A lunar rover watches the ground before its wheels with two cameras that look 45 degrees down through its front wall. Each needs a hood that holds the camera and shades its window. Four are needed a year.

Datum: the point where the camera's axis passes the wall's outer face; z runs along the view.

- Camera: 25.9 mm across, from z = -38 to 40, slid in from the front. A window 27 x 2.5 mm is bonded to its face.
- Holder behind the wall: bore 30.3 mm, ending 37 mm behind the datum. The hood goes in from the front.
- Wall: 2 mm thick, with a slot 31 mm wide and 48 mm high.
- The two camera axes are 92 mm apart.
- Keep a view of 80 degrees free from every point of the window.
- Keep out direct light from more than 70 degrees off the axis.
- Vacuum, dust and strong sun.

Everything here is round about the camera's axis, so I turn the hood from 6061 in two chuckings: first the outside and the camera's seat, then the funnel.

The neck is 30 mm outside with a 26 mm bore, which leaves a 2 mm wall and slips into the holder. It stays plain up to z = 20. The wall crosses it at 45 degrees, so a flare that began much earlier would foul the slot.

At z = 40 the bore opens into the funnel, and the step gives the window a ledge. The funnel ends at z = 64 with a mouth 69 mm inside and 72 mm outside. From the window's edge the free half angle is atan(21 / 21.5) = 44 degrees, more than the 40 asked. Direct light from beyond atan(48 / 21.5) = 66 degrees misses the window entirely. Two mouths 92 mm apart leave 20 mm between them.

The model, in OpenSCAD:

```openscad
// Camera hood.

$fn = 96;

hood_neck = 30;
hood_mouth = 72;
hood_throat = 42;
hood_reach = 64;
hood_root = -38;
hood_lens = 40;

r = hood_neck / 2;
hole = hood_neck / 2 - 2;

module hood() {
    rotate_extrude()
        polygon([
            [hole, hood_root],
            [r, hood_root],
            [r, 20],
            [hood_throat / 2, hood_lens],
            [hood_mouth / 2, hood_reach - 1],
            [hood_mouth / 2, hood_reach],
            [hood_mouth / 2 - 1.5, hood_reach],
            [hood_throat / 2 - 3, hood_lens],
            [hole, hood_lens]
        ]);
}

hood();
```
